The rear plate of a toy robot's head carries a circuit board, and children press two buttons through it. Positions are from the middle of its lower edge, seen from the front.

- Head box: 64 mm wide, 54 mm high. Each side wall has a tab 3 x 3 mm, 30.5 mm out and 31.5 mm up.
- Floor, level with the lower edge: two tabs 3.5 mm wide, 7 mm to each side. Roof: two tabs 5 mm wide, 10 mm to each side and 52.5 mm up. All are 3 mm thick and 3 mm long.
- Five M2 standoffs: 24 mm to each side at heights 13 and 47 mm, and one 0.5 mm left, 34.5 mm up.
- Buttons 6 mm across: 0.5 mm left at 26 mm up, and 14.5 mm right at 15.5 mm up. Pressed home, they end 18.1 mm behind the board.
- The standoffs are 15 mm long.
- A finger may press with 25 N.
- 5,000 a year.

Standoffs and button travel fix the outer face. With 15 mm standoffs, a 3 mm plate ends 18 mm behind the board, so a pressed button stands only 0.1 mm proud. A harder finger then lands on the plate and not on the switch.

The plate is laser-cut plywood. Pressed with 25 N at mid-span, it sees 25 x 61 / 4 = 381 N mm. Through the upper button's hole and the screw hole above it, 47.6 mm of width remains, which gives about 5 MPa.

The button holes are 7.5 mm, so a 6 mm button can't bind yet a fingertip can't follow it in. The screw holes are 2.4 mm. The fifth one sits 8.5 mm above the left button and supports the board beside its switch.

The outline is 80 x 57.5 mm with rounded corners, and covers the box all round. Six nibbed slots grip the tabs of walls, floor and roof. The roof's slots keep 3.5 mm of wood above them.

CAD program (OpenSCAD, mm):

```openscad
// Head back. Its printed face looks forward, where it stands out round the head.

$fn = 96;

T = 3;  // slots and stacks follow the sheet, as measured for each batch
PRESS = 0.08;  // a slot is this much narrower than the sheet
// a crush nib at each end of a slot holds the tab, however the cut scatters
NIB_R = 0.8;
NIB_H = 0.3;
NIB_BITE = 0.2;
WIDTH = 80;
CHEST_H = 64;
CHEST_Z = 54;
RIM = 3;  // the front and back plates of the robot's body, below the head, stand this far proud of the body's own box
INNER_H = CHEST_H - 2 * RIM - 2 * T;
ROOF_UNDER = CHEST_Z + INNER_H / 2;
ROOF_TOP = ROOF_UNDER + T;
CHEST_TAB = 5;
ROOF_TAB_X = 10;
M2_CLEAR = 2.4;
HEAD_Z = ROOF_TOP + 3 * T;
FACE_H = 57.5;
FACE_TOP_R = 15;
FACE_LOW_R = 8.5;
HEAD_X = 32;
HEAD_H = 54;
EYE_TAB_Z = 123.5;
CHIN_TAB = 3.5;
CHIN_TAB_X = 7;
BOARD_Z = 122;
BOARD_CORNERS = [48, 34];
TALK_POST = [-0.5, 4.5];
BOARD_HOLES = concat(
    [for (i = [-1, 1], j = [-1, 1]) [i * BOARD_CORNERS[0] / 2, j * BOARD_CORNERS[1] / 2]],
    [TALK_POST]
);
TALK_AT = [-0.5, -4];
POWER_AT = [14.5, -14.5];
BUTTON_HOLE = 7.5;

// The slot for a tab of that width, along x, with a nib at each end. At an edge it opens toward +y (1) or -y (-1).
module slot(width, open_side = 0) {
    difference() {
        for (y = [0, open_side * T / 2])
            translate([0, y])
                square([width + 2 * NIB_H, T - PRESS], center = true);
        for (side = [-1, 1])
            translate([side * (width / 2 + NIB_R - NIB_BITE), 0])
                circle(NIB_R);
    }
}

// Outline and slots that face and back share. Origin: middle of the lower edge.
module head_panel() {
    difference() {
        hull()
            for (side = [-1, 1]) {
                translate([side * (WIDTH / 2 - FACE_TOP_R), FACE_H - FACE_TOP_R])
                    circle(FACE_TOP_R);
                translate([side * (WIDTH / 2 - FACE_LOW_R), FACE_LOW_R])
                    circle(FACE_LOW_R);
            }
        for (side = [-1, 1]) {
            translate([side * (HEAD_X - T / 2), EYE_TAB_Z - HEAD_Z])
                rotate(90)
                    slot(T);
            translate([side * CHIN_TAB_X, T / 2])
                slot(CHIN_TAB, -1);
        }
    }
}

linear_extrude(T)
    difference() {
        head_panel();
        translate([0, BOARD_Z - HEAD_Z]) {  // holes for the board's screws and both buttons
            for (at = BOARD_HOLES)
                translate(at)
                    circle(d = M2_CLEAR);
            for (at = [TALK_AT, POWER_AT])
                translate(at)
                    circle(d = BUTTON_HOLE);
        }
        for (side = [-1, 1])  // for the roof's tabs
            translate([side * ROOF_TAB_X, HEAD_H - T / 2])
                slot(CHEST_TAB);
    }
```
